- Closes the top of a pump's seal bore and holds the seals down against the pressure.
- Datum: piston axis at the pump block's top face; x back, y left, z up, in mm.
- The block is acrylic, 32 along x and 64 along y, with a bore of 13. It has four M4 threads at x ±8.5, y ±8.5, for cap screws with 7 mm heads.
- The upper seal's top face lies at z −6.
- A ceramic piston of 6 diameter passes through. The seals guide it, and nothing else may touch it.
- Thrust from the seals: 50 bar on the ring between 12 and 6 diameter, 5 x 84.8 = 424 N upward.
- Room: where x is over 8 and y within ±4, a steel part starts at z 3.2.
- Water and traces of polymer reach it. Yearly need: 500.

The seals push up with 424 N, and the gland must pass that to four screws without bending or rusting. I turn it from 316 stainless steel.

A nose of 12.9 mm diameter reaches 6 mm into the bore, down to the upper seal. Its edge is chamfered to enter easily. The 6.3 mm hole leaves 0.15 mm round the piston, so the guiding stays with the seals.

The flange is 31.5 mm across: it carries the whole of each screw head, yet stays inside the 32 mm block. It is 2.5 mm thick, which keeps it 0.7 mm below the steel part above.

Each screw takes 106 N, 5.6 mm outside the nose. At the nose's edge a quarter of the flange is 10.1 mm wide, so the bending stress is 106 x 5.6/(10.1 x 2.5²/6) = 56 MPa, well within this steel. The screw holes are 4.5 mm.

CAD program (FreeCAD, mm):

```python
"""Gland."""

import FreeCAD as App
import Part
from FreeCAD import Vector

PISTON = 6
TRAP_BORE = 13
SEAL = 4
TRAP_Z = -12
GLAND = 2.5


def span(size, middle=0):
    return middle - size / 2, middle + size / 2


def turned(*profile):
    """Revolves a closed profile of (diameter, z)."""
    points = [Vector(d / 2, 0, z) for d, z in profile]
    face = Part.Face(Part.makePolygon(points + points[:1]))
    return face.revolve(Vector(0, 0, 0), Vector(0, 0, 1), 360)


d, nose = TRAP_BORE - 0.1, TRAP_Z + 1.5 * SEAL
body = turned((PISTON + 0.3, nose), (d - 0.8, nose), (d, nose + 0.4), (d, 0), (31.5, 0), (31.5, GLAND), (PISTON + 0.3, GLAND))

# Clearance holes for the gland screws
holes = [Part.makeCylinder(4.5 / 2, GLAND + 2, Vector(x, y, -1)) for x in span(17) for y in span(17)]

result = body.cut(holes)
Part.show(result)
```
